The drive that swings a humanoid's right leg fore and aft needs a housing fixed under the pelvis, able to take 120 N m about the drive's axis and 120 N m sideways from the leg. From the midpoint between the hips, with x forward, y left and z up, the drive lies along y, 88 mm across, from y = −1 to its output face at −77 mm, with a 66 mm pilot whose shoulder is at −70.5, six evenly spaced M3 threads on a 77 mm circle with one straight above the axis, and its cable entering from behind within 14 mm of the middle plane, where the left mount begins. The pelvis frame rests on top at z = 48, with M5 clearance holes at (x, y) = (−55, −18.5), (40, −12), (−40, −46) and (24, −46), a rear cover is screwed on at x = −63, y = −25, z = 41, and the yearly need is 50.

A barrel round the drive with a flat-topped block on it joins all these faces in one milled piece of 7075.

The barrel is 93 mm outside and 89 mm inside: a 2 mm wall with 0.5 mm of air round the drive. A 6 mm ring at its outer end has the pilot bore and counterbored M3 holes, so the drive slides in from the middle and is bolted from outside.

The block takes the four M5 threads where the frame has its holes. Front and rear pairs are 80 mm apart, so 120 N m about the axis puts about 750 N on each screw. Sideways they are only 31 mm apart, and 120 N m gives about 1,950 N each, still well within an M5. The thread at x = 24 opens into the barrel, as only 10.5 mm of metal lies above it.

The barrel ends 0.2 mm short of the middle plane. A slot at the rear lets the cable in, and an M3 thread takes the cover.

The model, in FreeCAD:

```python
"""Right hip mount."""

import math

import FreeCAD as App
import Part
from FreeCAD import Vector

HIP_PITCH_FACE = 77
WAIST_X = -8
LEAD = 0.4  # lead-in chamfer
RUN = 0.5  # between faces that turn on each other
CLEAR = {2: 2.4, 2.5: 2.9, 3: 3.4, 4: 4.5, 5: 5.5}  # ISO 273, medium

LARGE = dict(d=88, length=76, nose=6.5, boss=66, mount=(3, 77, 6))
MOUNT_HEAD = {3: (6, 3), 2.5: (5, 1.5), 2: (4.2, 2)}
HIP_TOP = 48  # the flat on which the pelvis frame stands
HIP_BOLTS = [(WAIST_X + x, y) for x, y in ((-47, 18.5), (48, 12), (-32, 46), (32, 46))]
PELVIS_REAR = -63
PELVIS_SCREWS = [(-25, 41), (25, 41)]
WAY = {"x": Vector(1, 0, 0), "y": Vector(0, 1, 0), "z": Vector(0, 0, 1)}
FAR = 400


def polar(r, angles):
    return [(r * math.cos(math.radians(a)), r * math.sin(math.radians(a))) for a in angles]


def tangent(spot, r, way):
    """Where a line from spot touches the circle about the origin, going round it the given way; a hair inside, so that the two shapes merge."""
    return polar(r - 0.05, (math.degrees(math.atan2(spot[1], spot[0]) + way * math.acos(r / math.hypot(*spot))),))[0]


def prism(a, b, corners):
    """A polygon of (x, z) corners, extruded from y = a to y = b."""
    points = [Vector(x, a, z) for x, z in corners]
    return Part.Face(Part.makePolygon(points + points[:1])).extrude(Vector(0, b - a, 0))


def disc(axis, a, b, d, spot=(0, 0)):
    u, v = spot
    low = min(a, b)
    base = {"x": Vector(low, u, v), "y": Vector(u, low, v), "z": Vector(u, v, low)}[axis]
    return Part.makeCylinder(d / 2, abs(b - a), base, WAY[axis])


def bore(shape, axis, a, b, d, spots=((0, 0),)):
    for spot in spots:
        shape = shape.cut(disc(axis, a, b, d, spot))
    return shape


def lead_in(shape, at, d):
    """Chamfers the mouth of a bore that runs along +y."""
    return shape.cut(Part.makeCone(d / 2 + LEAD, d / 2 - LEAD, 2 * LEAD, Vector(0, at, 0), WAY["y"]))


def bolt_circle(screws, angle=0):
    """Evenly spaced holes that straddle the direction angle."""
    _, circle, count = screws
    return polar(circle / 2, [angle + 360 * (k + 0.5) / count for k in range(count)])


def mount_seat(shape, s, face, angle):
    """Room for a drive's barrel, the bore for its cap's pilot, and counterbored holes for its screws."""
    front, back = face - RUN, face - s["nose"]
    holes, (head, sunk) = bolt_circle(s["mount"], angle), MOUNT_HEAD[s["mount"][0]]
    shape = bore(shape, "y", back, back - s["length"], s["d"] + 1)
    shape = bore(shape, "y", front, back, s["boss"])
    shape = lead_in(shape, back, s["boss"])
    shape = bore(shape, "y", front, back, CLEAR[s["mount"][0]], holes)
    return bore(shape, "y", front, front - sunk, head, holes)


def make_left_hip_mount():
    r = LARGE["d"] / 2 + 2.5
    mount = disc("y", 0.2, HIP_PITCH_FACE - RUN, 2 * r)
    mount = mount.fuse(prism(0.2, 30, [(PELVIS_REAR, HIP_TOP), (45, HIP_TOP), tangent((45, HIP_TOP), r, -1), tangent((PELVIS_REAR, 34), r, 1), (PELVIS_REAR, 34)]))
    mount = mount.fuse(prism(30, 53, [(-47, HIP_TOP), (30, HIP_TOP), tangent((30, HIP_TOP), r, -1), tangent((-47, HIP_TOP), r, 1)]))
    mount = mount.removeSplitter()
    mount = mount_seat(mount, LARGE, HIP_PITCH_FACE, 180)
    mount = mount.cut(Part.makeBox(FAR - 30, 14, 22, Vector(-FAR, 0, -11)))  # cable way
    mount = bore(mount, "z", HIP_TOP, HIP_TOP - 13, 5, HIP_BOLTS[:3])
    mount = bore(mount, "z", HIP_TOP, 20, 5, HIP_BOLTS[3:])
    mount = bore(mount, "x", PELVIS_REAR, PELVIS_REAR + 9, 3, PELVIS_SCREWS[1:])
    return mount.removeSplitter()


piece = make_left_hip_mount()

result = piece.mirror(Vector(0, 0, 0), Vector(0, 1, 0))
Part.show(result)
```
